A swinging shoe presses a moving abrasive belt against one side of a knife's edge. Positions are from its pivot, a 3.88 mm pin with 1.7 mm between its head and the sharpener's flat underside. The knife's mid-plane is 22 mm to the side, its edge 38.5 mm forward.

The belt is 7 mm wide and runs 11.5 to 18.5 mm below the underside. Its inner face slants 10.6° toward the knife and passes 12 mm from the pivot. The opposite belt runs 3.5 to 10.5 mm below and must be cleared.

A coil spring of 8 mm bore, 13 mm behind the pivot, pushes the shoe away from the knife's plane with up to 19 N. Its end lies 13 mm toward that plane. When parked, a fixed cam 18.4 mm toward the knife and 10.5 to 17 mm forward must hold the shoe off. 3,000 a year.

The shoe is one lever of 1.5 mm DC01 sheet, which fits the 1.7 mm gap under the head. It is cut by laser with a single 90° bend.

In front, a neck 4 mm wide turns down past the upper belt and carries a pad 8.5 mm long and as high as the belt. The pad lies on the belt's inner face. The spring's 19 N on a 13 mm lever gives about 6 N at the pad, 40 mm from the pivot. That bends the neck with about 55 MPa.

A rounded nose rides on the cam when the head is parked. Behind the pivot, a tongue 7.6 mm wide enters the spring and two shoulders take its end.

The eye is reamed to 4 mm, with 6 mm from its centre to the nearest edge. Pad, nose and eye all rub, so the piece is case-hardened, then blackened.

The part in CadQuery (millimetres):

```python
"""Far shoe."""

from math import asin, atan2, cos, hypot, radians, sin, sqrt
import cadquery as cq

SQUARE = (43, -18)
MODULE = 0.6
SPUR_TEETH = 25
HEAD_UNDER = 196
SPUR_D = MODULE * SPUR_TEETH
SPINDLE_X = SQUARE[0] - sqrt(SPUR_D ** 2 - (SQUARE[1] + SPUR_D / 2) ** 2)
ARM_Y = 22
IDLER_X = -40
IDLER_R = 8
PULLEY_R = 7
BELT_WIDE = 7
BELT_Z = 177.5
SHOE_X = -18
SHOE_Z = HEAD_UNDER - 1.7
SHOE_TAIL = -31
SHOE_EYE = 4
CAM_HALF = 3.6
SPRING_FITTED = 18
THICKNESS = 1.5
BEND_R = 1.5

BELT_SPAN = hypot(SPINDLE_X - IDLER_X, ARM_Y - SPUR_D / 2)
BELT_LINE = atan2(ARM_Y - SPUR_D / 2, SPINDLE_X - IDLER_X)
BELT_RUN = BELT_LINE - asin((IDLER_R - PULLEY_R) / BELT_SPAN)


def shoe():
    """About its pin, with x forward, the knife toward -y, and z = 0 on the sheet's lower face, 1.7 mm below the sharpener's underside.
    The pad lies inside the belt, on a neck that clears the other belt; the nose rides on the fixed cam, the tail takes the spring."""
    run = cq.Vector(cos(BELT_RUN), -sin(BELT_RUN), 0)
    out = cq.Vector(-sin(BELT_RUN), -cos(BELT_RUN), 0)
    touch = cq.Vector(SPINDLE_X - SHOE_X, SPUR_D / 2 - ARM_Y, 0) + out * PULLEY_R
    spot = lambda back, across: (touch - run * back + out * (across - 3)).toTuple()[:2]
    tail, nose, seat = SHOE_TAIL - SHOE_X, CAM_HALF - ARM_Y, SPRING_FITTED / 2 - ARM_Y
    front, neck, rear = 9.5, 14, 18

    # corners (x, y) or (x, y, radius)
    points = [(-14, 4, 2), (0, 6.2, 10), (12, 5, 10), spot(neck, -7), spot(neck, 0), spot(rear, 0), spot(rear, -2),
              (17.5, -8, 2), (15.3, nose, 0.9), (12.7, nose, 0.9), (10, -6, 2), (tail + 5.5, -6, 2),
              (tail + 5.5, seat), (tail + 3.8, seat), (tail + 3.8, seat - 4, 1),
              (tail - 3.8, seat - 4, 1), (tail - 3.8, seat), (tail - 5.5, seat), (tail - 5.5, seat + 4, 1), (-14, -6, 2)]
    plate = cq.Workplane("XY").polyline([p[:2] for p in points]).close().extrude(THICKNESS)
    for x, y, r in (p for p in points if len(p) > 2):
        corner = cq.selectors.NearestToPointSelector((x, y, THICKNESS / 2))
        plate = plate.edges("|Z").edges(corner).fillet(r)
    plate = plate.cut(cq.Workplane("XY").circle(SHOE_EYE / 2).extrude(THICKNESS))

    # the neck bends down from the plate, seen along the belt
    section = cq.Plane(origin=(*spot(neck, 0), 0), xDir=out, normal=run * -1)
    outer, bottom, half = BEND_R + THICKNESS, BELT_Z - SHOE_Z, sqrt(0.5)
    arm = (
        cq.Workplane(section)
        .moveTo(0, 0)
        .threePointArc((BEND_R * half, BEND_R * half - BEND_R), (BEND_R, -BEND_R))
        .lineTo(BEND_R, bottom)
        .lineTo(outer, bottom)
        .lineTo(outer, -BEND_R)
        .threePointArc((outer * half, outer * half - BEND_R), (0, THICKNESS))
        .close()
        .extrude(rear - neck)
    )
    pad = (
        cq.Workplane(section)
        .moveTo(BEND_R, bottom)
        .rect(THICKNESS, BELT_WIDE, centered=False)
        .extrude(front - neck)
    )
    return plate.union(arm.union(pad))


result = shoe()
```
